The door of a machine's control cabinet is a flat stainless sheet, 582 × 1,413 × 4 mm, that must stay flat against a foam seal while three locks pull along one edge only. Two upright tubes, 40 wide and 20 deep, are already planned on its inner face, with 358 mm between them. What is wanted is the piece that ties them together near the top and the bottom, welded to the uprights and to the sheet. Cables hang 23 mm behind the sheet. With two per door, 24 are needed a year.

The sheet bends easily across its width, so the bar has to add depth within the 23 mm in front of the cables. I take rectangular tube 40 × 20 × 2 mm, laid flat, which leaves 3 mm to the cables and meets the uprights flush. Its second moment of area is about 13,400 mm⁴. A 40 mm strip of the 4 mm sheet has 213, so the bar is some sixty times stiffer.

It is sawn square to 358 mm and butts against both uprights, with no mitres to fit. Those joints close the tube's ends, so a 5 mm hole, 50 mm from one end on the cabinet's side, lets hot air out during welding. Stainless 304 welds to the sheet without a change of filler.

The model, in build123d:

```python
"""Door cross bar."""

from math import radians, tan
from build123d import *

STIFFENER = (572, 1010, 385, 1712)
STIFFENER_W = 40
STIFFENER_D = 20
STIFFENER_WALL = 2
LEFT = (-1, 0, 0)
CUT = Mode.SUBTRACT
UNDER = (Align.CENTER, Align.CENTER, Align.MAX)


def aim(point, way, x_way=None):
    """The place at a point whose z axis looks one way."""
    return Location(Plane(point, x_dir=x_way, z_dir=way))


def holes(d, mouths, way, depth, point=False):
    """Holes into a face that looks one way; a blind one ends in the drill's point."""
    with Locations(*[aim(p, way) for p in mouths]):
        Cylinder(d / 2, depth, align=UNDER, mode=CUT)
    if point:
        with Locations(*[aim(p, way) * Pos(0, 0, -depth) for p in mouths]):
            Cone(0, d / 2, d / 2 / tan(radians(59)), align=UNDER, mode=CUT)


def box_tube(w, h, thickness):
    """The section of a hollow bar."""
    with BuildSketch() as s:
        RectangleRounded(w, h, 2 * thickness)
        RectangleRounded(w - 2 * thickness, h - 2 * thickness, thickness, mode=CUT)
    return s.sketch


with BuildPart() as p:
    extrude(box_tube(STIFFENER_D, STIFFENER_W, STIFFENER_WALL), STIFFENER[1] - STIFFENER[0] - 2 * STIFFENER_W)
    holes(5, [(-STIFFENER_D / 2, 0, 50)], LEFT, STIFFENER_WALL)  # vent

result = p.part
```
